Screwed under the end of a lifting rod, this piece finds a funnel from up to 4 mm off centre, then locks a robot tool without play. Datum: the rod's end face, z = 0, lifting upward.

- Rod: 6.97 mm, ending in a 6.5 mm tenon, 1.2 mm long with flats 5 mm apart; M3 thread on the axis.
- Funnel: 90° included, leading to a taper of 10° a side, 15.53 mm across at z = -0.7 and 15 mm at z = 0.8.
- Forces: 232 N lift, 303 N sideways.
- Free space below: the funnel, 24 mm wide at its mouth, down to z = -2.3 when locked. The screw's head must stay inside the piece.
- The rod can turn freely in its guides, so the fitter must be able to hold this piece while turning the screw.
- Make 500 a year.

The taper must run true to the rod, so socket, taper and nose are turned in one chucking from 303 stainless.

- The 10° taper is 1.5 mm long and matches the seat. Above it a 45° nose narrows to 11 mm over 2 mm and slides up the funnel.
- A 7 mm socket, 1.8 mm deep, centres the piece on the rod. Below it a milled pocket, 1 mm deep with flats 5.05 mm apart, takes the tenon. The tenon bears on the pocket's floor, which fixes the height. The pocket's corner radii are 0.5 mm, milled with a 1 mm cutter: that leaves 0.025 mm at each corner of the tenon, as at the flats. Radii of 1 mm would touch the tenon's corners and leave no play, so the tenon could jam before it reached the floor.
- The lift hangs on the M3 screw: 232 N over 5 mm² is 46 MPa. Its head lies in a 6.9 mm countersink.
- Two 2 mm holes on an 11 mm circle take a pin spanner. With the tenon keyed, the spanner holds cone and rod together.

The whole piece is 5 mm long.

The model, in FreeCAD:

```python
"""Lock cone, nose up. z = 0 is its lower end, where the screw's head lies; the rod's end face is at z = 2.2."""

import math
import FreeCAD as App
import Part
from FreeCAD import Vector

EDGE = 0.3
M3_CLEAR = 3.4
M3_SINK = 6.9
BURR = 0.2  # chamfer at the socket's mouth
TAPER, TAPER_L = 10, 1.5
FLARE = 2 * TAPER_L * math.tan(math.radians(TAPER))
THROAT_D = 15
CONE_D = THROAT_D + FLARE
TAIL_D = 7
CONE_RIM, CONE_NOSE = 1.5, 2
CONE_SOCKET = 1.8  # centres the cone on the tail
TENON_FLATS = 5
POCKET_D, POCKET_W, POCKET_L, POCKET_CORNER = 6.8, TENON_FLATS + 0.05, 1, 0.5  # the tenon bears on its floor, and its corners clear the radii
SPANNER_D, SPANNER_PCD, SPANNER_DEPTH = 2, 11, 2  # a pin spanner holds cone and rod while their screw is turned
CONE_L = CONE_RIM + TAPER_L + CONE_NOSE


def polar(radius, angle):
    return radius * math.cos(math.radians(angle)), radius * math.sin(math.radians(angle))


def ring_of(pcd, first, count=3):
    """Centres of evenly spaced holes."""
    return [polar(pcd / 2, first + k * 360 / count) for k in range(count)]


def half_section(corners, base=0):
    """Half section of a turned piece from (diameter, z) or (diameter, z, chamfer) corners; the height base becomes z = 0."""
    ends = [Vector(c[0] / 2, 0, c[1] - base) for c in corners]
    points = []
    for i, c in enumerate(corners):
        if len(c) == 3:
            for neighbour in (ends[i - 1], ends[(i + 1) % len(ends)]):
                points.append(ends[i] + (neighbour - ends[i]).normalize() * c[2])
        else:
            points.append(ends[i])
    return Part.Face(Part.makePolygon(points + points[:1]))


socket = CONE_L - CONE_SOCKET
section = half_section([
    (M3_SINK, 0), (CONE_D, 0, EDGE), (CONE_D, CONE_RIM), (THROAT_D, CONE_RIM + TAPER_L), (THROAT_D - 2 * CONE_NOSE, CONE_L),
    (TAIL_D, CONE_L, BURR), (TAIL_D, socket), (M3_CLEAR, socket), (M3_CLEAR, (M3_SINK - M3_CLEAR) / 2)])
cone = section.revolve(Vector(0, 0, 0), Vector(0, 0, 1), 360)

r, y = POCKET_D / 2, POCKET_W / 2
x = math.sqrt(r ** 2 - y ** 2)
floor = socket - POCKET_L
outline = Part.Wire([
    Part.LineSegment(Vector(x, y, floor), Vector(-x, y, floor)).toShape(),
    Part.Arc(Vector(-x, y, floor), Vector(-r, 0, floor), Vector(-x, -y, floor)).toShape(),
    Part.LineSegment(Vector(-x, -y, floor), Vector(x, -y, floor)).toShape(),
    Part.Arc(Vector(x, -y, floor), Vector(r, 0, floor), Vector(x, y, floor)).toShape()])
pocket = Part.Face(outline).extrude(Vector(0, 0, POCKET_L))
pocket = pocket.makeFillet(POCKET_CORNER, [e for e in pocket.Edges if e.BoundBox.ZLength > POCKET_L / 2])
cone = cone.cut(pocket)

for px, py in ring_of(SPANNER_PCD, 0, 2):
    cone = cone.cut(Part.makeCylinder(SPANNER_D / 2, SPANNER_DEPTH, Vector(px, py, 0)))

result = cone
Part.show(result)
```
